- Top cover of a small robot's electronics space; carries a camera mount, a 170 g radio and three aerials. 30 a year.
- Datum: post axis; x left, y rearward, mm.
- Rests on metal walls with outer corners at (±56, −138), (±114, −122.5), (±162, −94.7), (±162, 99.5), (±86, 210).
- M4 nuts in the walls: (±73.5, −122.3), (±142.3, −93.9), (±151.4, 90), (±60, 199.4).
- A 60 mm post passes through; the lid slides along it for service.
- Four equipment pillars, 8 mm across flats, pass at (±56, 120) and (±56, 170). Their load doesn't touch the lid.
- Camera mount: M3 screws from below at (±25, −110); a 16 mm washer turns under its centre.
- Aerial sockets, M4 thread, at (−103, −35), (86, −27), (149, −22); they need non-metallic surroundings.
- Cable grommets: 20 mm hole at (−81, 71), 14 mm hole at (50, −42).

The aerials rule out a metal lid, and the load is light, so I use 5 mm smoked acrylic. Laser cutting gives the outline and the larger openings in one go and leaves a clear edge that needs no trim.

The outline follows the walls, with corners rounded to 4 mm. The post hole is 62 mm, 1 mm clear all round, so the lid can slide without scraping. The pillar holes are 11 mm, because an 8 mm hexagon measures 9.2 mm over its corners. A 20 mm hole under the camera leaves its pivot washer free to turn.

Acrylic grows more than aluminium. Over 300 mm and 20 °C the difference is about 0.3 mm. The eight M4 screws therefore have 5 mm holes, with 0.5 mm of play all round, so the plate is not strained at its holes. The aerial sockets use the same hole size.

The part in CadQuery (millimetres):

```python
"""Lid."""

import math
import cadquery as cq

CLEAR = {3: 3.4, 4: 4.5, 5: 5.5, 6: 6.6}  # ISO 273 medium
MID_FACET, FACET, FACET_TURN = 112, 60, 15
TIER_HALF = 162
TIER_FRONT = -138
TIER_SIDE_END = 99
TIER_REAR = 210
TIER_REAR_HALF = 86
TIER_LIP_SCREW = 10.6
LID_T = 5
AERIALS = [(-103, -35), (86, -27)]
SHORT_AERIAL = (149, -22)
CAMERA_PORT = (50, -42)
RADIO_PORT = (-81, 71)
PAYLOAD_Y = 145
PAYLOAD_HOLE = 11
PAYLOAD_PILLARS = [(x, PAYLOAD_Y + y) for x in (-56, 56) for y in (-25, 25)]
PORT_D = 20
SMALL_PORT_D = 14
POST_D = 60
PAN_Y = -110
MOUNT_SCREW_X = 25


def facets(front, half, out=0.0):
    """Corners of the five-facet front, from right to left; out moves it outward square to each facet."""
    turn = math.radians(FACET_TURN)
    grow = out * math.tan(turn / 2)
    x0, y0 = MID_FACET / 2 + grow, front - out
    x1, y1 = x0 + (FACET + 2 * grow) * math.cos(turn), y0 + (FACET + 2 * grow) * math.sin(turn)
    left = [(x0, y0), (x1, y1), (half, y1 + (half - x1) * math.tan(2 * turn))]
    return [(-x, y) for x, y in left[::-1]] + left


def sides(plan):
    return list(zip(plan, plan[1:]))


def beside(a, b, inward=0.0, part=0.5):
    """The point so far along the side from a to b, and so far inside it."""
    run = cq.Vector(*b) - cq.Vector(*a)
    point = cq.Vector(*a) + run * part + cq.Vector(-run.y, run.x).normalized() * inward
    return point.x, point.y


def both_sides(points):
    return [(side * x, y) for side in (1, -1) for x, y in points]


TIER_FRONT_PLAN = [(-TIER_HALF, TIER_SIDE_END - 1), *facets(TIER_FRONT, TIER_HALF), (TIER_HALF, TIER_SIDE_END - 1)]
TIER_REAR_PLAN = [(TIER_HALF, TIER_SIDE_END + 0.5), (TIER_REAR_HALF, TIER_REAR), (-TIER_REAR_HALF, TIER_REAR), (-TIER_HALF, TIER_SIDE_END + 0.5)]
FRONT_LID_SCREWS = both_sides([beside(*sides(TIER_FRONT_PLAN)[4], TIER_LIP_SCREW, 0.35), beside(*sides(TIER_FRONT_PLAN)[5], TIER_LIP_SCREW, 0.7), (TIER_HALF - TIER_LIP_SCREW, 90)])
REAR_LID_SCREWS = both_sides([(60, TIER_REAR - TIER_LIP_SCREW)])
MOUNT_SCREWS = both_sides([(MOUNT_SCREW_X, PAN_Y)])

lid = (
    cq.Workplane("XY")
    .polyline([*TIER_FRONT_PLAN[1:-1], *TIER_REAR_PLAN])
    .close()
    .extrude(LID_T)
    .edges("|Z")
    .fillet(4)
    .faces(">Z")
    .workplane(origin=(0, 0, LID_T))
    .pushPoints([(0, 0)])
    .hole(POST_D + 2)
    .pushPoints(FRONT_LID_SCREWS + REAR_LID_SCREWS + AERIALS + [SHORT_AERIAL])
    .hole(CLEAR[4] + 0.5)
    .pushPoints(MOUNT_SCREWS)
    .hole(CLEAR[3])
    .pushPoints(PAYLOAD_PILLARS)
    .hole(PAYLOAD_HOLE)
    .pushPoints([RADIO_PORT, (0, PAN_Y)])
    .hole(PORT_D)
    .pushPoints([CAMERA_PORT])
    .hole(SMALL_PORT_D)
)

result = lid
```
